We need a clear cover for a bench heater's sample well, 2,400 a year. It keeps draughts off samples at up to 150 °C. Sizes are from the hinge axis with the lid shut: x rightwards from the middle, y forward, z up.

- Deck at z = -6.5, with a kerb to enclose: 164 x 107 mm, 1.5 mm high, centred at y = 63.5.
- Tubes reach z = 24.5.
- Two hinge leaves, 16 mm wide, at x = ±40.3. They pass under the rear wall, 2 mm high, and bend up at 1.5 mm radius to stand inside it at y = 8.5. Each has M2.5 threads 4.25 mm either side, at z = 7.7.
- Two hinge blocks stop the lid at 100°, by edges at y = -12.5, z = 4.5.
- A probe lead leaves at x = -74.

Hinge friction of 180 N mm, at worst 90, must hold the lid anywhere. Opening may take 4 N.

Polycarbonate is clear and softens near 145 °C, where acrylic would give way near 100 °C. The lid's own temperature over a 150 °C well still needs measuring. It is injection moulded, with walls leaning 1° for draft.

The rim is 169.5 x 114 mm, which leaves 0.5 mm beside the kerb at each end. A height of 34 mm with a 2.2 mm wall puts the ceiling at z = 25.3, just over the tubes.

That shell weighs about 0.1 kg, centred 63 mm from the axis: 62 N mm, so even the low friction holds it. Opening takes (180 + 62) / 120 = 2 N at the front edge.

The rear wall's rim stands 6.3 mm in front of the axis, so that the wall meets the hinge blocks at 100°. Two notches, 3.6 mm high, clear the leaves and their bends; a third frees the probe lead. The 3.5 mm screw holes leave 1 mm of play, so the lid can be set flat on the deck before it is tightened.

CAD program (OpenSCAD, mm):

```openscad
// Lid, shut, from the hinge axis. Here y runs backward, so the brief's forward sizes are negative.

$fn = 96;

DRAFT = 1;
LID = [169.5, 114];
LID_H = 34;
LID_WALL = 2.2;
LID_R = 3;
LID_OPEN = 100;
LID_SCREW_Z = 7.7;
LID_SCREW_PITCH = 8.5;
LID_HOLE = 3.5;
NOTCH_H = 3.6;
PROBE_NOTCH = [-74, 4];  // the back rim is notched for the leaves and the probe's lead
NOTCH_R = 0.8;
AXIS_H = 6.5;
BARREL_D = 9;
BARREL_L = 16;
BLOCK_X = 58;
BLOCK_L = 18;
BLOCK_TAIL = 12.5;
HINGE_GAP = 0.7;
eps = 0.01;

BARREL_R = BARREL_D / 2;
LID_RIM = -AXIS_H;
LEAN = LID_OPEN - 90 - DRAFT;  // the open lid's back wall lies on the tails of the hinge blocks
LID_BACK = (BARREL_R * cos(LEAN) + BLOCK_TAIL * sin(LEAN) + LID_RIM * sin(DRAFT)) / cos(DRAFT);
LEAF_X = BLOCK_X - BLOCK_L / 2 - HINGE_GAP - BARREL_L / 2;
LID_SCREWS = [for (s = [-1, 1], k = [-1, 1]) s * LEAF_X + k * LID_SCREW_PITCH / 2];

// One drafted corner post, rounded at the top; "below" extends it under the rim.
module lid_corner(inset, below) {
    h = LID_H - inset;
    r = LID_R - inset;
    corner = LID_R + 1 - inset;
    arc_x = corner - (h - r) * tan(DRAFT) - r / cos(DRAFT);
    steps = 24;
    rotate_extrude()
        polygon(concat(
            [[0, -below], [corner + below * tan(DRAFT), -below]],
            [for (i = [0 : steps])
                let (a = DRAFT + (90 - DRAFT) * i / steps)
                [arc_x + r * cos(a), h - r + r * sin(a)]],
            [[0, h]]
        ));
}

module lid_body(inset = 0, below = 0) {
    // the corner's axis is the same for every inset
    x = LID[0] / 2 - LID_R - 1;
    y = LID[1] / 2 - LID_R - 1;
    translate([0, -LID_BACK - LID[1] / 2, LID_RIM])
        hull()
            for (i = [-1, 1], j = [-1, 1])
                translate([i * x, j * y, 0])
                    lid_corner(inset, below);
}

// Trapezoid with rounded top corners, extended below the rim.
module notch_profile(width) {
    below = 2 * NOTCH_R;
    bottom = width / 2 + below / tan(85);
    top = width / 2 - NOTCH_H / tan(85);
    offset(r = NOTCH_R) offset(delta = -NOTCH_R)
        polygon([[-bottom, -below], [bottom, -below], [top, NOTCH_H], [-top, NOTCH_H]]);
}

module lid_notches() {
    for (n = [[-LEAF_X, BARREL_L + 1.5], [LEAF_X, BARREL_L + 1.5], PROBE_NOTCH])
        translate([n[0], -LID_BACK, LID_RIM])
            rotate([90, 0, 0])
                linear_extrude(height = 4 * LID_WALL, center = true)
                    notch_profile(n[1]);
}

difference() {
    lid_body();
    lid_body(LID_WALL, eps);
    lid_notches();
    for (x = LID_SCREWS)
        translate([x, -LID_BACK, LID_SCREW_Z])
            rotate([90, 0, 0])
                cylinder(r = LID_HOLE / 2, h = 4 * LID_WALL, center = true);
}
```
